- Bottom of a welded 25 L oil tank that is screwed down on a manipulator's flat steel deck.
- Datum: tank centre. The 3 mm steel walls measure 265 mm along x and 300 mm along y, outside.
- The deck has four M10 threads at x = ±148.5, y = −130 and y = 30. The screw heads are 16 mm across.
- A drain port with a 27.8 mm spigot goes in from below at (57.5, 100), over a larger hole in the deck.
- Full tank: about 45 kg, on a machine that slews and is lifted by crane.
- Oil inside, damp outside.
- 25 a year.

The floor both closes the tank and holds it down, which saves separate feet. It is one flat plate of S235, the same kind of mild steel as the walls, laser-cut and welded to them.

Apart from the drain hole it lies on the deck, so the oil doesn't bend it. I make it 6 mm, twice the wall, because the screws pull on its edges and the drain port is welded into it.

Along x it stands out 30 mm past the walls. That puts the screws 16 mm from the wall, with 8 mm between head and wall for the weld, and 14 mm from the edge. Along y there are no screws, so a 5 mm ledge for the weld is enough. The plate is 325 × 310 mm with R8 corners. The screw holes are 11 mm, and the 28 mm drain hole locates the port's spigot.

The part in FreeCAD (millimetres):

```python
"""Tank floor. The tank's centre lies at x = 422.5, y = 100, and the underside at z = 0."""

import FreeCAD as App
import Part
from FreeCAD import Vector

TANK_X = (290, 555)
TANK_Y = (-50, 250)
TANK_FLOOR_T = 6
TANK_LIP = 5
TANK_SCREWS = [(x, y) for x in (TANK_X[0] - 16, TANK_X[1] + 16) for y in (-30, 130)]
DRAIN_AT = (480, 200)


def oblong(x0, x1, y0, y1, thickness, radius):
    box = Part.makeBox(x1 - x0, y1 - y0, thickness, Vector(x0, y0, 0))
    corners = [e for e in box.Edges if e.BoundBox.ZLength > thickness / 2]
    return box.makeFillet(radius, corners)


def pierced(outline, holes, thickness):
    """An outline less round holes (x, y, d)."""
    drills = [Part.makeCylinder(d / 2, thickness + 2, Vector(x, y, -1)) for x, y, d in holes]
    return outline.cut(drills)


TANK_SPIGOT = 28
thickness = TANK_FLOOR_T
outline = oblong(TANK_X[0] - 30, TANK_X[1] + 30, TANK_Y[0] - TANK_LIP, TANK_Y[1] + TANK_LIP, thickness, 8)
holes = [(*DRAIN_AT, TANK_SPIGOT), *[(*p, 11) for p in TANK_SCREWS]]

result = pierced(outline, holes, thickness)
Part.show(result)
```
